- Parts the suction side from the pressure side in the tower of an air cleaner, and carries its fan. Datum: tower axis, +y to the rear; height 0 is the top of the air duct it stands on.
- Duct: M4 screws from below at (±118, ±100).
- Fan: an inlet ring with a 115 mm throat, on four M4 screws at radius 73 on the axes, and posts with M4 studs at (±75, ±75). About 12 N in all.
- Speaker bracket: M4 at (±66, −131).
- Square 20 mm uprights pass at (±141, ±88). Cables pass in grommets for 20 mm holes at (±150, 0), and a connector with a 19 mm barrel sits at (154, 44).
- The covers leave 382 × 314 mm inside, bulging, with round corners. Their lugs have flat inner faces at x = ±187.2, with M4 screws at y = ±12, 29 mm below the datum. An M3 screw for a trim strip lies between them. Someone leaning on a cover brings 60 N.
- 200 a year.

One sheet can be wall, fan seat and cover mount together. It is 4 mm aluminium, laser-cut, with an ear bent down at each side. Every M3 and M4 point is tapped in the sheet, so none of those screws needs a nut on the far side.

The outline follows the covers at 3 mm distance. That is close enough for a foam seal to bridge and wide enough for covers that vary. The uprights pass through 20.6 mm squares, so the shelf can be lowered on the duct before they are slid in.

The inlet hole is 126 mm, clear of the 115 mm throat, and leaves 8 mm of metal to the ring's threads.

The ears are 44 mm wide, with 4 mm cut free beside each bend, and reach 43 mm down. At 60 N and a lever of 31 mm, the bend sees 1,860 N mm over 44 × 4² / 6 = 117 mm³, only 16 MPa. Four millimetres are there for the threads.

CAD program (CadQuery, mm):

```python
"""Fan shelf."""

import math
import cadquery as cq

TOWER_W, TOWER_D, FACE_R, SIDE_R, CORNER_R = 388, 320, 700, 600, 100
LUG_T = 4
LUG_SCREW_Y = 12
SEAT_X = 191.2
LUG_Z = (394, 816, 997)
HARNESS_X, GROMMET_HOLE = 150, 20
BARREL_HOLE = 19.25
SHELF_T, SHELF_INSET, EAR_W, EAR_RELIEF = 4, 6, 44, 4
FAN_SHELF_Z = 845
UPRIGHT, UPRIGHT_SPAN = 20, (282, 176)  # 20 x 20 slot 6 profile
EAR_X = SEAT_X - LUG_T
STOP_PLUG_AT = (154, 44)
DUCT_W = 210
DUCT_SCREW_Y = 100
FLANGE_X = DUCT_W / 2 + 13
FAN_POST_SPAN = 150
INLET_D, INLET_HOLES_R = 126, 73
SPEAKER_SCREW = (66, -131)


def sin(angle):
    return math.sin(math.radians(angle))


def cos(angle):
    return math.cos(math.radians(angle))


def grid(across, along, x=0, y=0):
    """The four corners of a rectangle about (x, y)."""
    return [(x + i * across / 2, y + j * along / 2) for i in (1, -1) for j in (-1, 1)]


def circle_of(radius, count, start=0):
    return [(radius * cos(start + 360 * k / count), radius * sin(start + 360 * k / count)) for k in range(count)]


UPRIGHTS = grid(*UPRIGHT_SPAN)
SPEAKER_SCREWS = [SPEAKER_SCREW, (-SPEAKER_SCREW[0], SPEAKER_SCREW[1])]
HARNESS = [(HARNESS_X, 0), (-HARNESS_X, 0)]
DUCT_SCREWS, FAN_POSTS = grid(2 * FLANGE_X, 2 * DUCT_SCREW_Y), grid(FAN_POST_SPAN, FAN_POST_SPAN)
INLET_SCREWS = circle_of(INLET_HOLES_R, 4)


def tower_outline(inset=0):
    """The tower's section: a convex front and back, convex sides, and round corners."""
    face, flank = cq.Vector(0, TOWER_D / 2 - FACE_R), cq.Vector(TOWER_W / 2 - SIDE_R, 0)
    a, b, way = FACE_R - CORNER_R, SIDE_R - CORNER_R, flank - face
    along = (a * a - b * b + way.Length ** 2) / (2 * way.Length)
    u = way.normalized()
    corner = face + u * along + cq.Vector(u.y, -u.x) * math.sqrt(a * a - along * along)
    p, q = (corner + (corner - centre).normalized() * (CORNER_R - inset) for centre in (face, flank))
    ends = [(q.x, -q.y), (q.x, q.y), (p.x, p.y), (-p.x, p.y), (-q.x, q.y), (-q.x, -q.y), (-p.x, -p.y), (p.x, -p.y)]
    outline = cq.Workplane("XY").moveTo(*ends[0])
    for k, radius in enumerate((SIDE_R, CORNER_R, FACE_R, CORNER_R) * 2):
        outline = outline.radiusArc(ends[(k + 1) % 8], inset - radius)
    return outline.close()


def rounded(points, across, along, r):
    """Blocks as thick as the shelf, with round corners."""
    return cq.Workplane("XY").pushPoints(points).rect(across, along).extrude(SHELF_T).edges("|Z").fillet(r)


def shelf(z, lug_z, holes):
    """A plate of the tower's section with its underside at 0, and an ear at each side that reaches down to the covers' lugs.
    z and lug_z are the heights of that underside and of the lugs' screws above the floor."""
    root = EAR_X - 4 * SHELF_T
    high = lug_z - z
    reach = high - 14

    plate = tower_outline(SHELF_INSET).extrude(SHELF_T)
    plate = plate.cut(rounded([(root + 20, 0), (-root - 20, 0)], 40, EAR_W + 2 * EAR_RELIEF, 1.4))
    for d, points in holes:
        plate = plate.pushPoints(points).circle(d / 2).cutThruAll()

    ear = (
        cq.Workplane("XZ")
        .moveTo(root, SHELF_T)
        .lineTo(EAR_X - 2 * SHELF_T, SHELF_T)
        .radiusArc((EAR_X, -SHELF_T), 2 * SHELF_T)
        .lineTo(EAR_X, reach)
        .lineTo(EAR_X - SHELF_T, reach)
        .lineTo(EAR_X - SHELF_T, -SHELF_T)
        .radiusArc((EAR_X - 2 * SHELF_T, 0), -SHELF_T)
        .lineTo(root, 0)
        .close()
        .extrude(EAR_W / 2, both=True)
    )
    for d, y in [(3, 0), (4, LUG_SCREW_Y), (4, -LUG_SCREW_Y)]:
        ear = ear.cut(
            cq.Workplane("YZ").workplane(offset=EAR_X - 1.5 * SHELF_T)
            .center(y, high).circle(d / 2).extrude(3 * SHELF_T)
        )
    return plate.union(ear).union(ear.rotate((0, 0, 0), (0, 0, 1), 180))


plate = shelf(FAN_SHELF_Z, LUG_Z[1], [
    (INLET_D, [(0, 0)]),
    (4, DUCT_SCREWS + INLET_SCREWS + FAN_POSTS + SPEAKER_SCREWS),
    (BARREL_HOLE, [STOP_PLUG_AT]),
    (GROMMET_HOLE, HARNESS),
])
plate = plate.cut(rounded(UPRIGHTS, UPRIGHT + 0.6, UPRIGHT + 0.6, 1.5))

result = plate
```
